Brake wheel and cooling fan for a rope hoist's motor, in one piece. A spring pulls it into a conical seat in the end shield. Distances run from the mouth of that seat, "in" being toward the motor.

- Seat: 20 degrees to the axis; radius 109 mm at the mouth, 95.5 mm at 37 mm in. Floor 40 mm in; a central boss, 86 mm across, ends 14 mm in
- Lining bonded to the wheel: 6 mm thick radially, 26 mm long
- As the lining wears, the wheel follows it by up to 10 mm inward, and is reset on the shaft
- Shaft: involute spline, module 1.25, 24 teeth, pressure angle 20 degrees, from 1 mm in to 18 mm out
- Nut: bears on the hub 29 mm out; four M6 screws on a 46 mm circle
- Cowl: 138.5 mm inside radius, 54.5 mm corner, end wall 52 mm out
- 607 N, 65 N m, 1380 rpm both ways
- 2000 a year

The axial layout follows from the 10 mm of travel. A new wheel's nose stands 27 mm in and the disc's face beside the cone 12 mm out. At the end of the travel the nose is still 3 mm off the floor, and the disc 2 mm off the mouth. The hub, 31 mm long, then clears the boss by 2 mm, and the shaft's teeth lie inside it in both positions.

These 2 mm are a reserve. The disc is 3 mm larger in radius than the mouth, and with its face only 10 mm out it would land on the shield's rim at the end of the travel; with any more wear it would take the spring's force off the lining, and the brake would drop the load. So outside the cone the face is set back by 2 mm, which leaves the disc 5 mm thick there, and the hub stops as far short of the boss. Past 12 mm both would still land. The lining must therefore be renewed after 10 mm, and the hoist's manual must give this limit.

Grey iron suits a piece that joins cone, disc, hub and blades, and its mass takes up the heat of a stop. It is sand-cast; then the cone, the disc's face beside it and both ends of the hub are turned, the spline broached, the screw holes tapped and the wheel balanced, as it runs at 1380 rpm.

The cone's outside is 6 mm smaller in radius than the seat, for the lining. Its wall is 7 mm at the nose and thickens toward the disc.

Twelve blades stand 19 mm high on the 7 mm disc. They are straight and radial, so they blow equally in lifting and lowering.

CAD program (FreeCAD, mm):

```python
"""Hoist brake wheel. Brake cone and fan in one.

Stations run along z from the motor's mounting face, outward to the fan; the mouth of the seat is at 269.
"""

import FreeCAD as App
import Part
from FreeCAD import Vector
from math import acos, cos, degrees, hypot, pi, radians, sin, tan

POCKET_DRAFT = 2
CAST_FILLET = 3
RIB_FILLET = 2
BRAKE_SPLINE = (1.25, 24)
SPLINE_PLAY, SPLINE_ADDENDUM = 0.08, 0.8  # mm, and modules by which the teeth of a hub stand inside the pitch circle
BRAKE_CONE = 20

brake, brake_r = (232, 269), 95.5
lining, wear = 6, 10
reserve = 2  # disc and hub still stand so far off the shield at the end of the wear
hub, hub_d = (267, 298), 60
web_t, fan_r, fan_end = 7, 112, 305
lock_r, lock_d = 23, 6
fin_t = 5

Z = Vector(0, 0, 1)


def polar(r, angle, z=0):
    return Vector(r * cos(radians(angle)), r * sin(radians(angle)), z)


def evenly(count, start=0):
    return [start + k * 360 / count for k in range(count)]


DIAGONALS = evenly(4, 45)


def half_section(*corners):
    """Radii and stations of a piece that is round about z; a third number rounds that corner."""
    points = [Vector(corner[0], 0, corner[1]) for corner in corners]
    bends = []
    for k, corner in enumerate(corners):
        p = points[k]
        if len(corner) == 2:
            bends.append([p])
            continue
        radius = corner[2]
        u = (points[k - 1] - p).normalize()
        v = (points[(k + 1) % len(points)] - p).normalize()
        half = u.getAngle(v) / 2
        run = radius / tan(half)
        middle = p + (u + v).normalize() * (radius / sin(half) - radius)
        bends.append([p + u * run, middle, p + v * run])
    edges = []
    for bend, following in zip(bends, bends[1:] + bends[:1]):
        if len(bend) == 3:
            edges.append(Part.Arc(*bend).toShape())
        edges.append(Part.LineSegment(bend[-1], following[0]).toShape())
    return Part.Face(Part.Wire(edges))


def band(a, b, r, z):
    """The outline of a band drawn tight round two circles of radius r, at a and b on the x axis."""
    return Part.Wire([
        Part.LineSegment(Vector(a, -r, z), Vector(b, -r, z)).toShape(),
        Part.Arc(Vector(b, -r, z), Vector(b + r, 0, z), Vector(b, r, z)).toShape(),
        Part.LineSegment(Vector(b, r, z), Vector(a, r, z)).toShape(),
        Part.Arc(Vector(a, r, z), Vector(a - r, 0, z), Vector(a, -r, z)).toShape(),
    ])


def spline_outline(size, z):
    """The broached hole that takes involute teeth, the first on +x."""
    module, teeth = size
    pitch_r, pressure, backlash = module * teeth / 2, radians(20), 0.03
    base, tip = pitch_r * cos(pressure), pitch_r + module + SPLINE_PLAY
    root = pitch_r - module * SPLINE_ADDENDUM
    thickness = pi * pitch_r / teeth - backlash + SPLINE_PLAY
    radii = [root + share * (tip - root) for share in (0, 0.2, 0.45, 0.7, 1)]

    def half_angle(r):
        roll = acos(min(base / r, 1))
        return degrees(thickness / (2 * pitch_r) + tan(pressure) - pressure - tan(roll) + roll)

    def flank(centre, side):
        curve = Part.BSplineCurve()
        curve.interpolate([polar(r, centre + side * half_angle(r), z) for r in radii])
        return curve.toShape()

    toe, edges = half_angle(root), []  # fine teeth have sharp roots
    for centre in evenly(teeth):
        edges.append(flank(centre, -1))
        edges.append(Part.LineSegment(*[polar(tip, centre + side * half_angle(tip), z) for side in (-1, 1)]).toShape())
        edges.append(flank(centre, 1))
        edges.append(Part.LineSegment(polar(root, centre + toe, z), polar(root, centre + 360 / teeth - toe, z)).toShape())
    return Part.Face(Part.Wire(edges))


def spline_bore(size):
    return size[0] * (size[1] - 2 * SPLINE_ADDENDUM)


def brake_radius(station):
    return brake_r + (station - brake[0]) * tan(radians(BRAKE_CONE))


def fan_blades(back):
    start, r = back - 1, fin_t / 2 + 0.3
    inner, outer = fan_r / 2 + 2, fan_r - 5.5
    narrowing = (fan_end - start) * tan(radians(POCKET_DRAFT))
    blade = Part.makeLoft([band(inner, outer, r, start), band(inner, outer, r - narrowing, fan_end)], True, True)
    top = [e for e in blade.Edges if all(abs(v.Z - fan_end) < 1e-3 for v in e.Vertexes)]
    blade = blade.makeFillet(1, top)
    return [blade.rotated(Vector(0, 0, 0), Z, angle) for angle in evenly(12, 15)]


# The nose of a new wheel, and the face of its fan disc inside the cone; outside the cone the face is set back
start, web = [station + wear for station in brake]
face = web + reserve
small, large, back = brake_radius(start) - lining, brake_radius(face) - lining, web + web_t

section = half_section((0, hub[0]), (hub_d / 2, hub[0]), (hub_d / 2 + 1, web, CAST_FILLET),
                       (small - web_t - 1, web, CAST_FILLET), (small - web_t, start),
                       (small, start), (large, face), (fan_r, face), (fan_r, back),
                       (hub_d / 2 + 1, back, 2), (hub_d / 2, hub[1]), (0, hub[1]))
part = section.revolve(Vector(0, 0, 0), Z, 360)
part = part.fuse(fan_blades(back))

# Roots of the blades; the full circles on the same face have their centres on the axis
roots = [e for e in part.Edges
         if all(abs(v.Z - back) < 1e-3 for v in e.Vertexes)
         and hypot(e.CenterOfMass.x, e.CenterOfMass.y) > hub_d / 2]
part = part.makeFillet(RIB_FILLET, roots)

part = part.cut(spline_outline(BRAKE_SPLINE, hub[0]).extrude(Vector(0, 0, hub[1] - hub[0])))

# The chamfers at the mouths of the bore
edge = 1.5
r = (spline_bore(BRAKE_SPLINE) - 1) / 2
part = part.cut(Part.makeCone(r + edge, r, edge, Vector(0, 0, hub[0])))
part = part.cut(Part.makeCone(r, r + edge, edge, Vector(0, 0, hub[1] - edge)))

depth = 3 * lock_d
for angle in DIAGONALS:
    part = part.cut(Part.makeCylinder(lock_d / 2, depth + 1, polar(lock_r, angle, hub[1] - depth)))

result = part
Part.show(result)
```
